- This link hangs on a robot's elbow axis and passes levelling forces from a front rod to a rear rod.
- Datum: elbow axis, z = 0 at the link's inner side.
- Elbow: a 40 mm shaft with 32008 bearings (68 outside) at z = 11 to 30 and 54 to 73, and a 50 × 68 × 8 seal at the inner end. A sheet plate closes the outer end at z = 85, on six M5 screws, 84 circle.
- Front pivot at (−175, 165): a 30 mm pin with 32006 bearings (55 outside) at z = 9 to 26 and 32 to 49, a 40 × 55 × 7 seal at the inner end, and a 76 mm cap at z = 58 on four M4, 65 circle. The front rod's face is at z = −2.
- Rear pivot at (455, 212): holds a 30 mm pin from z = 42 to 80, with a 38 mm retainer behind it that bears on the link at z = 40. The rear rod starts at z = 82.
- At an end stop: 3.2 kN m about the elbow, 26 kN at the front pivot, 9 kN at the rear.
- Yearly need: 300.

Three pivots at different depths, joined by a wide plate, suit a casting. At 300 a year that means sand, and ductile iron takes the stop's shock better than grey.

The plate is 36 mm thick at an 8 mm rim and 22 in the web, so it is thickest at the edges, where bending is highest. A large window and five slots lighten it.

The elbow hub is 102 across, which leaves 17 mm round its bearings; the front eye's 76 leaves 10.5. Both are bored from each side to a shoulder. The rear boss's bore is 40 mm long and holds 38 mm of the pin, so that the retainer can pull it tight, and a 42 mm recess behind takes the retainer.

The rear boss is cast solid, 86 mm across beside a 22 mm web, so it freezes last and needs a feeder. The hub is cored to a wall of about 25 mm, but may shrink too where the plate joins it. So the first castings are cut open at both, and one is loaded to 3.2 kN m.

CAD program (CadQuery, mm):

```python
"""Rocker. x and y start at the elbow axis; z = 215 here is the brief's z = 0, the link's inner side."""

import math
import cadquery as cq

FRONT_CRANK, REAR_CRANK = (-175, 165), (455, 212)  # the front and rear pivots, from the elbow axis
DRAFT, POCKET_DRAFT = 1.2, 2
STOCK = 3  # on machined faces of castings
LEAD = 0.8  # lead-in chamfers
TIGHT = 0.03
DRILL_POINT = 140
PITCH = {4: 0.7, 5: 0.8}


def circle_of(across, count, start=0.0):
    return tuple(polar(across / 2, start + 360 * k / count) for k in range(count))


def polar(radius, angle):
    return radius * math.cos(math.radians(angle)), radius * math.sin(math.radians(angle))


def about(centre, spots):
    return tuple((centre[0] + u, centre[1] + v) for u, v in spots)


ROD_BORE, ROD_OUTSIDE, ROD_WIDTH = 30, 55, 17  # taper roller bearing 32006
HUB_OUTSIDE = 68  # taper roller bearing 32008
EYE, EYE_LENGTH, EYE_GAP = 76, 58, 2
BEARING_IN = 9  # an eye's face to its bearing
BEARING_SEAT = BEARING_IN + ROD_WIDTH
EYE_COLLAR, EYE_COLLAR_LENGTH = 70, 8  # the step at the end of a pin's eye
PIN_GRIP = 40
CAP_SCREWS = circle_of(65, 4)


def revolved(profile):
    """A body about z from (radius, z) corners."""
    return cq.Workplane("XZ").polyline(profile).close().revolve(360, (0, 0, 0), (0, 1, 0))


def places(hollow, way, level, spots):
    """A hollow at each of its spots, with its z pointing out of the metal."""
    if way == "-Z":
        hollow = hollow.rotate((0, 0, 0), (1, 0, 0), 180)
    return [hollow.translate((x, y, level)) for x, y in spots]


def milled(way, level, spots, size, depth=0, fit=False):
    """A milled face, recess or bore that opens toward `way`, `depth` below `level`. Size is a diameter."""
    r = size / 2
    over = STOCK + 2  # how far metal may stand above the level
    mouth = [(r + LEAD, over), (r + LEAD, 0), (r, -LEAD)] if fit else [(r, over)]  # H7, with a lead-in
    return places(revolved([(0, over), *mouth, (r, -depth), (0, -depth)]), way, level, spots)


def tapped(way, level, spots, thread, depth):
    """Blind tapped holes."""
    pitch = PITCH[thread]
    r, core = thread / 2, round(thread - pitch + 0.001, 1) / 2
    drilled = depth + 3 * pitch
    point = core / math.tan(math.radians(DRILL_POINT / 2))
    hollow = revolved([(0, STOCK), (r, STOCK), (r, -depth), (core, -depth), (core, -drilled), (0, -drilled - point)])
    return places(hollow, way, level, spots)


def machine(body, *features):
    """Cuts features from a body."""
    for feature in features:
        for hollow in feature:
            body = body.cut(hollow)
    return body


def tapered(outline, z0, z1, draft=DRAFT, edge=0):
    """An outline at z0, drawn to z1 with draft; the edge there is rounded."""
    body = cq.Workplane("XY").add(outline).toPending().extrude(abs(z1 - z0), taper=draft)
    if edge:
        body = body.faces(">Z").edges().fillet(edge)
    if z1 < z0:
        body = body.mirror("XY")
    return body.translate((0, 0, z0))


def drafted(outline, z0, parting, z1, edge=0):
    """An outline at the parting, drawn both ways."""
    return tapered(outline, parting, z0, edge=edge).union(tapered(outline, parting, z1, edge=edge))


def window(outline, parting, half):
    """A cast opening, narrowest at the parting."""
    upper, lower = [tapered(outline, parting + side * half, parting, POCKET_DRAFT) for side in (1, -1)]
    return upper.union(lower)


def lean(height, draft=DRAFT):
    return abs(height) * math.tan(math.radians(draft))


def barrel(at, across, z0, parting, z1, hole=0, edges=None):
    """A round boss with draft from the parting, and its cast hole."""
    r, h = across / 2, hole / 2
    inside = [(h + lean(z1 - parting, POCKET_DRAFT), z1), (h, parting), (h + lean(z0 - parting, POCKET_DRAFT), z0)] if hole else [(0, z1), (0, z0)]
    body = revolved([(r - lean(z0 - parting), z0), (r, parting), (r - lean(z1 - parting), z1), *inside])
    if edges:
        body = body.faces("<Z").edges().fillet(edges[0]).faces(">Z").edges().fillet(edges[1])
    return body.translate((*at, 0))


def figure(corners):
    """A polygon from (x, y, radius) corners."""
    outline = cq.Wire.makePolygon([cq.Vector(x, y, 0) for x, y, _ in corners], close=True)
    for x, y, radius in corners:
        corner = min(outline.Vertices(), key=lambda v: (v.Center() - cq.Vector(x, y, 0)).Length)
        outline = outline.fillet2D(radius, [corner])
    return outline


def band(start, end, width):
    """A strip with round ends along a centre line."""
    dx, dy = end[0] - start[0], end[1] - start[1]
    middle = ((start[0] + end[0]) / 2, (start[1] + end[1]) / 2, 0)
    return cq.Workplane("XY", origin=middle).slot2D(math.hypot(dx, dy) + width, width, math.degrees(math.atan2(dy, dx))).val()


def ring(at, radius):
    return cq.Wire.makeCircle(radius, cq.Vector(*at, 0), cq.Vector(0, 0, 1))


def grown(outline, by):
    return outline.offset2D(by)[0]


def bearing_eye(at, w0, w1, across=EYE, outside=ROD_OUTSIDE, seats=(BEARING_SEAT, BEARING_SEAT)):
    """Both faces of an eye, and two bearing seats with a shoulder between them."""
    half = (w1 - w0 - sum(seats)) / 2 + 1
    return [cut for way, w, seat, inward in (("-Z", w0, seats[0], 1), ("+Z", w1, seats[1], -1)) for cut in (
        milled(way, w, (at,), across + 6),
        milled(way, w, (at,), outside - TIGHT, seat, fit=True),
        milled(way, w + inward * seat, (at,), outside - 5, half))]


def pin_eye(at, w0, w1):
    """The seat of a pivot pin, and the recess for its retainer."""
    return [milled("+Z", w1, (at,), EYE + 6),
            milled("+Z", w1, (at,), ROD_BORE, PIN_GRIP + 2, fit=True),
            milled("-Z", w0, (at,), 42, w1 - w0 - PIN_GRIP)]


def cap_threads(at, w):
    return tapped("+Z", w, about(at, CAP_SCREWS), 4, 10)


UPPER_PIN_W = 213


def cast_eye(at, w, parting):
    return barrel(at, EYE + 2, w - STOCK, parting, w + EYE_LENGTH + STOCK, hole=42)


def eye_collar(at, w):
    return tapered(ring(at, EYE_COLLAR / 2), w - EYE_COLLAR_LENGTH, w + STOCK, POCKET_DRAFT)


ROCKER_W, ROCKER_THICK, ROCKER_WEB, ROCKER_RIM = 246, 36, 22, 8
ROCKER_EYE_W = UPPER_PIN_W + EYE_GAP
ROCKER_HUB, ROCKER_HUB_W, HUB_SEATS, ROCKER_PLATE_SCREWS = 102, (215, 300), (30, 31), circle_of(84, 6)
REAR_PIN_W = 295
ROCKER_EDGES = [((-186, 196), (170, 266), (460, 247)), ((460, 177), (219, 96), (34, -34)), ((-40, -26), (-108, 58), (-196, 138))]  # three arcs
ROCKER_WINDOW = [(-78, 170, 36), (90, 202, 300), (306, 206, 24), (10, 52, 24), (-58, 98, 50)]
ROCKER_SLOTS = [((-54, 204), (60, 225), 26), ((167, 235), (307, 237), 28), ((274, 158), (375, 189), 28), ((196, 114), (116, 68), 22), ((-112, 100), (-62, 54), 18)]
ROCKER_CUTS = [*bearing_eye((0, 0), *ROCKER_HUB_W, ROCKER_HUB, HUB_OUTSIDE, HUB_SEATS),
               *bearing_eye(FRONT_CRANK, ROCKER_EYE_W, ROCKER_EYE_W + EYE_LENGTH),
               *pin_eye(REAR_CRANK, 224, REAR_PIN_W),
               cap_threads(FRONT_CRANK, ROCKER_EYE_W + EYE_LENGTH), tapped("+Z", ROCKER_HUB_W[1], ROCKER_PLATE_SCREWS, 5, 11)]


def rocker_casting():
    half = ROCKER_THICK / 2
    top, under, front = ROCKER_EDGES
    outline = (
        cq.Workplane("XY")
        .moveTo(*top[0]).threePointArc(*top[1:])
        .lineTo(*under[0]).threePointArc(*under[1:])
        .lineTo(*front[0]).threePointArc(*front[1:])
        .close()
        .val()
    )
    outline = outline.fillet2D(14, outline.Vertices())
    rocker = drafted(outline, ROCKER_W - half, ROCKER_W, ROCKER_W + half, 2)
    for way in (1, -1):
        rocker = rocker.cut(tapered(grown(outline, -ROCKER_RIM), ROCKER_W + way * half, ROCKER_W + way * ROCKER_WEB / 2, 12, 3))
    rocker = rocker.union(drafted(grown(figure(ROCKER_WINDOW), ROCKER_RIM - 1), ROCKER_W - half, ROCKER_W, ROCKER_W + half, 2))
    rocker = rocker.cut(window(figure(ROCKER_WINDOW), ROCKER_W, half))
    for start, end, width in ROCKER_SLOTS:
        rocker = rocker.cut(window(band(start, end, width), ROCKER_W, half))
    rocker = (
        rocker
        .union(barrel((0, 0), ROCKER_HUB + 2, ROCKER_HUB_W[0] - STOCK, ROCKER_W, ROCKER_HUB_W[1] + STOCK))
        .union(cast_eye(FRONT_CRANK, ROCKER_EYE_W, ROCKER_W))
        .union(barrel(REAR_CRANK, EYE + 2, 224, ROCKER_W, REAR_PIN_W - EYE_COLLAR_LENGTH, edges=(3, 2)))
        .union(eye_collar(REAR_CRANK, REAR_PIN_W))
        .union(barrel(REAR_CRANK, EYE + 10, 226, ROCKER_W, 270, edges=(3, 3)))
    )
    for at, radius in (((0, 0), 29), (FRONT_CRANK, 23)):
        rocker = rocker.cut(window(ring(at, radius), ROCKER_W, 60))
    return rocker


result = machine(rocker_casting(), *ROCKER_CUTS)
```
